The last intermediate gear of a micro servo drives the output itself, so it sees nearly the full load. Heights are in mm from the gear deck.

- Axle: a fixed hardened pin, 1.198 across. The gear stands on another gear at z 2.6, under a plastic ceiling at z 8.9.
- Driven by a 12-tooth pinion, module 0.2, shift 0.65, tip 2.98, z 2.35 to 4.7; reduction 3.67.
- Drives a 28-tooth output gear, module 0.3, tip 9.0, z 4.9 to 8.7; reduction 3.11.
- Both mates turn on one axis, 5.7 from the pin. Pressure angle 20 degrees.
- Above z 5.8 the cover leaves a pocket 3.9 across round the pin.
- A wheel 9.36 across turns on the mates' axis below z 2.35.
- 0.10 N m at stall; greased; 100,000 a year.

With 0.10 N m at a working radius of 5.7 x 9/37 = 1.39 mm, the small end's teeth carry 72 N. That load sets the material: 16MnCr5, case hardened to 60 HRC. The 44-tooth wheel and 9-tooth pinion are metal injection moulded as one, so no joint between them has to carry the torque.

The pinion is 4.2 mm long, from z 4.5 to 8.7, and so uses the output gear's whole 3.8 mm face. Its profile shift of 0.55 avoids undercut, which for nine teeth starts below about 0.47. The 3.54 mm tip diameter fits the 3.9 mm pocket.

The wheel has a 1.8 mm face from z 2.7 to 4.5, below the output gear and above the wheel beneath. It is cored 1.0 mm deep from below to even out the section. Thrust faces 1.9 mm across end at z 2.6 and 8.8, which leaves 0.1 mm of end play. The bore is 1.21 mm.

The model, in build123d:

```python
"""Third gear. Its foot is at z = 0, which is 2.6 above the gear deck; the level constants count from the case's underside, with the deck at 15.8."""

from math import acos, cos, pi, radians, sin, tan
from build123d import *

LEAD_IN = 0.2
PIN_CENTRES, MOTOR_CENTRES = 5.7, 5.31  # output to gear pin, gear pin to motor
STAGES = {
    1: dict(pinion=9, wheel=50, module=0.18, centres=MOTOR_CENTRES, shift=0.5, tips=(2.1, 9.18), face=0.8, backlash=0.04),
    2: dict(pinion=11, wheel=45, module=0.2, centres=PIN_CENTRES, shift=0.65, tips=(2.78, 9.36), face=1.0, backlash=0.03),
    3: dict(pinion=12, wheel=44, module=0.2, centres=PIN_CENTRES, shift=0.65, tips=(2.98, 9.14), face=1.8, backlash=0.01),
    4: dict(pinion=9, wheel=28, module=0.3, centres=PIN_CENTRES, shift=0.55, tips=(3.54, 9.0), face=3.8, backlash=0.01),
}
PRESSURE_ANGLE = 20
DECK_Z, CEILING_Z = 15.8, 24.7
WHEEL_Z = {1: 16.1, 2: 17.15, 3: 18.5, 4: 20.7}  # undersides
END_PLAY = 0.1
PIN_BORE, AXLE_BORE = 1.21, 1.41  # bores that run on the gear pin and on the inner shaft
NOSE_D, NOSE_H, BREAK = 1.9, 0.1, 0.1  # thrust faces of the compound gears
GEAR_Z = {
    1: (DECK_Z, WHEEL_Z[3] - NOSE_H),
    2: (WHEEL_Z[2] - NOSE_H, WHEEL_Z[4] - END_PLAY),
    3: (WHEEL_Z[3] - NOSE_H, CEILING_Z - END_PLAY),
}
GEAR_BORE = {1: PIN_BORE, 2: AXLE_BORE, 3: PIN_BORE}
CORE_HUB_D, CORE_DRAFT = 2.8, 2  # the wheels are cored from below, between hub and rim
CORES = {1: (7.4, 0.3), 2: (7.4, 0.5), 3: (7.0, 1.0), 4: (5.6, 2.7)}  # diameter and depth
ON_BASE = (Align.CENTER, Align.CENTER, Align.MIN)


def level(z):
    return Plane.XY.offset(z)


def polar(radius, angle):
    return radius * cos(angle), radius * sin(angle)


def half_section(points):
    """The half section through (radius, z) points, to be revolved about z."""
    with BuildSketch(Plane.XZ) as section:
        with BuildLine():
            Polyline(*points, close=True)
        make_face()
    return section.sketch


def involute(angle):
    return tan(angle) - angle


def toothed(teeth, module, shift, tip_d, reach_r, thinning=0.0):
    """An involute spur outline, with one tooth centred on +x. The flanks run down to reach_r, as far as the mate's tips come, or to the base circle where that is larger, and meet in a full round."""
    pitch_r, tip_r, alpha = module * teeth / 2, tip_d / 2, radians(PRESSURE_ANGLE)
    base_r, step = pitch_r * cos(alpha), 2 * pi / teeth
    thickness = module * (pi / 2 + 2 * shift * tan(alpha)) - thinning

    def roll(r):
        return acos(base_r / r)

    def half_angle(r):
        return thickness / (2 * pitch_r) + involute(alpha) - involute(roll(r))

    foot_r = max(base_r, reach_r)
    flank = [foot_r + (tip_r - foot_r) * share for share in (0, 0.12, 0.35, 0.65, 1)]
    with BuildSketch() as outline:
        with BuildLine():
            for k in range(teeth):
                at, foot = k * step, half_angle(foot_r)
                for side in (-1, 1):
                    for part in (flank[:3], flank[2:]):
                        ThreePointArc(*[polar(r, at + side * half_angle(r)) for r in part])
                ThreePointArc(*[polar(tip_r, at + side * half_angle(tip_r)) for side in (-1, 0, 1)])
                TangentArc(polar(foot_r, at + foot), polar(foot_r, at + step - foot), tangent=polar(-1, at + foot - roll(foot_r)))
        make_face()
    return outline.sketch


def wheel_outline(n):
    """Its profile shift is what the centre distance leaves after the pinion's."""
    stage, alpha = STAGES[n], radians(PRESSURE_ANGLE)
    teeth, (pinion_d, wheel_d) = stage["pinion"] + stage["wheel"], stage["tips"]
    working = acos(stage["module"] * teeth / 2 * cos(alpha) / stage["centres"])
    shift = teeth * (involute(working) - involute(alpha)) / (2 * tan(alpha)) - stage["shift"]
    return toothed(stage["wheel"], stage["module"], shift, wheel_d, stage["centres"] - pinion_d / 2, stage["backlash"])


def pinion_outline(n):
    stage = STAGES[n]
    pinion_d, wheel_d = stage["tips"]
    return toothed(stage["pinion"], stage["module"], stage["shift"], pinion_d, stage["centres"] - wheel_d / 2)


def coring(n):
    """The ring that is cored out of the underside of stage n's wheel."""
    diameter, depth = CORES[n]
    lean = depth * tan(radians(CORE_DRAFT))
    with BuildPart() as core:
        revolve(half_section([(CORE_HUB_D / 2, 0), (diameter / 2, 0), (diameter / 2 - lean, depth), (CORE_HUB_D / 2 + lean, depth)]), Axis.Z)
        fillet(core.edges().group_by(Axis.Z)[-1], LEAD_IN)
    return core.part


n = 3

foot, top = GEAR_Z[n]
wheel_z, face, bore_r = WHEEL_Z[n] - foot, STAGES[n]["face"], GEAR_BORE[n] / 2
with BuildPart() as gear:
    Cylinder(NOSE_D / 2, top - foot, align=ON_BASE)
    extrude(Pos(0, 0, wheel_z) * Rot(0, 0, 180 / STAGES[n]["wheel"]) * wheel_outline(n), amount=face)
    extrude(level(wheel_z + face) * pinion_outline(n + 1), amount=top - NOSE_H - WHEEL_Z[n] - face)
    add(Pos(0, 0, wheel_z) * coring(n), mode=Mode.SUBTRACT)
    Hole(bore_r)
    Cone(bore_r + BREAK, bore_r, BREAK, align=ON_BASE, mode=Mode.SUBTRACT)

result = gear.part
```
